In a belt-driven robot track, this shaft takes up to 30 N m from a gearhead, gives half to its own belt pulley and passes half on to a second pulley, at up to 460 rpm. Measured from the pulley's middle, with plus toward the gearhead, it carries the pulley (42 mm wide, 20 mm bore with a 6 mm keyway), an 8 mm collar on each side, two 6004 bearings (20 mm bore) from 29 to 41 mm on either side, and 16 mm bore clamp hubs from +80 to +100 mm and from −56 to −73 mm. The belt pulls the pulley sideways with up to 2,200 N; the shaft must hold the bearings, collars and pulley together endwise, it runs indoors behind covers, and 150 are needed a year.

C45 bar is turned, keywayed and ground, because bearings and clamp hubs all need a true, close seat.

- One 20.01 mm seat runs from −41 to +41 mm, so the bearings sit without play and the pulley with almost none. Beyond the circlips the shaft drops to 19.98 mm, and the bearings start on easily.
- Circlip grooves, 19 mm in diameter and 1.3 mm wide, begin at 41 mm on each side and hold the whole stack endwise.
- The ends step down to 16 mm for the hubs, with a 1.2 mm fillet at the root. At 30 N m the shear there is 16 × 30,000 / (π × 16³) = 37 MPa, modest for C45.
- The belt bends the middle with 1,100 × 25 = 28 N m, or about 35 MPa on the full 20 mm section. The keyway raises that, but leaves ample margin.
- The keyway is 32 mm long and 3.5 mm deep, closed at both ends, so the key can't creep out.
- The shaft ends at +100 and −73 mm, flush with the hubs.

CAD program (build123d, mm):

```python
"""Drive shaft."""

from build123d import *

LEAD_IN = 0.5
PULLEY_W = 42
COLLAR_L = 8
SHAFT_D, SHAFT_HALF, STUB_D, STUB_IN, STUB_OUT, STUB_FILLET = 20, 45, 16, 73, 100, 1.2
SEAT_OVER, SLIP_UNDER = 0.01, 0.02  # k5 under the bearings and the keyed pulley, g6 beyond the circlips
KEY_W = 6
KEY_L = 32
KEY_DEEP = 3.5
CLIP_GROOVE = 19
CLIP_WIDTH = 1.3
BEARINGS = {6001: (12, 17.1, 28, 8), 6002: (15, 20.4, 32, 9), 6004: (20, 27, 42, 12), 6005: (25, 32, 47, 12)}  # bore, inner ring, outside, width
BEARING_Y = PULLEY_W / 2 + COLLAR_L
BEARING_OUT = BEARING_Y + BEARINGS[6004][3]


def outline(corners, plane=Plane.XY, voids=(), r=0):
    """A sketch from corners (u, v) or (u, v, radius), less its voids; r rounds the corners that name no radius."""
    with BuildSketch(plane) as sketch:
        Polygon(*[p[:2] for p in corners], align=None)
        for p in corners:
            if radius := p[2] if len(p) > 2 else r:
                fillet(sketch.vertices().sort_by_distance((*p[:2], 0))[0], radius)
        for void in voids:
            add(outline(void), mode=Mode.SUBTRACT)
    return sketch.sketch


def half_section(corners):
    """Corners (radius, z), to be revolved about Z."""
    return outline(corners, Plane.XZ)


def shaft_half(stub_end):
    """Half a pulley shaft from its middle outward: the seat of pulley and bearing, the circlip groove and, if it has one, the stub."""
    slip, seat, stub, c = (SHAFT_D - SLIP_UNDER) / 2, (SHAFT_D + SEAT_OVER) / 2, STUB_D / 2, LEAD_IN
    groove_end = BEARING_OUT + CLIP_WIDTH
    steps = [(seat, BEARING_OUT), (CLIP_GROOVE / 2, BEARING_OUT), (CLIP_GROOVE / 2, groove_end),
             (slip, groove_end), (slip, SHAFT_HALF - c), (slip - c, SHAFT_HALF)]
    return steps + ([(stub, SHAFT_HALF, STUB_FILLET), (stub, stub_end - c), (stub - c, stub_end), (0, stub_end)] if stub_end else [(0, SHAFT_HALF)])


outer_stub = STUB_OUT

with BuildPart() as part:
    revolve(half_section([*[(p[0], -p[1], *p[2:]) for p in reversed(shaft_half(STUB_IN))], *shaft_half(outer_stub)]), Axis.Z)
    with BuildSketch(Plane.YZ.offset(SHAFT_D / 2 - KEY_DEEP)):
        SlotOverall(KEY_L, KEY_W, rotation=90)
    extrude(amount=KEY_W, mode=Mode.SUBTRACT)

result = part.part
```
